We need 600 a year of a part that locks a spindle when a ring piston pinches it against a casting. Measure from the spindle's end face, which is 110 mm across and has an 80 mm neck through it. Twelve M6 threads lie in that face on a 93 mm circle, equally spaced. The casting's friction face starts at 144 mm diameter and lies 0.1 mm behind the spindle's face. The piston's land starts at 152 mm diameter and waits 1.2 mm in front of it. Return springs pass outside, and leave 160 mm diameter free. Locked, the part carries 600 N·m under up to 42 kN of squeeze; released, it turns free at up to 50 rpm in an oily room.

The part must be stiff in torsion yet bend 0.1 mm along the axis to reach the casting, and spring back each time. That calls for a thin flat disc of spring steel, cut from sheet. At 0.8 mm thick it leaves the piston 0.4 mm of free travel.

The weakest ring runs through the screw holes: (π × 93 − 12 × 6.6) × 0.8 = 170 mm². There 600 N·m makes 12.9 kN, or 76 MPa in shear. Each screw's share is 1.1 kN, and its grip against slipping is to be tested. The outside is 158 mm, which clears the springs and gives the land a 3 mm wide band at the largest radius available. The 81 mm bore slips over the neck.

The model, in CadQuery:

```python
"""Brake disc."""

import cadquery as cq

CLEARANCE = {3: 3.4, 4: 4.5, 5: 5.5, 6: 6.6, 8: 9, 10: 11}
NECK_D = 80
DISC_D = 158
DISC_T = 0.8

screw = 6
bore = NECK_D + 1

result = (
    cq.Workplane("XY")
    .circle(DISC_D / 2)
    .circle(bore / 2)
    .polarArray(93 / 2, 0, 360, 12)
    .circle(CLEARANCE[screw] / 2)
    .extrude(DISC_T)
)
```
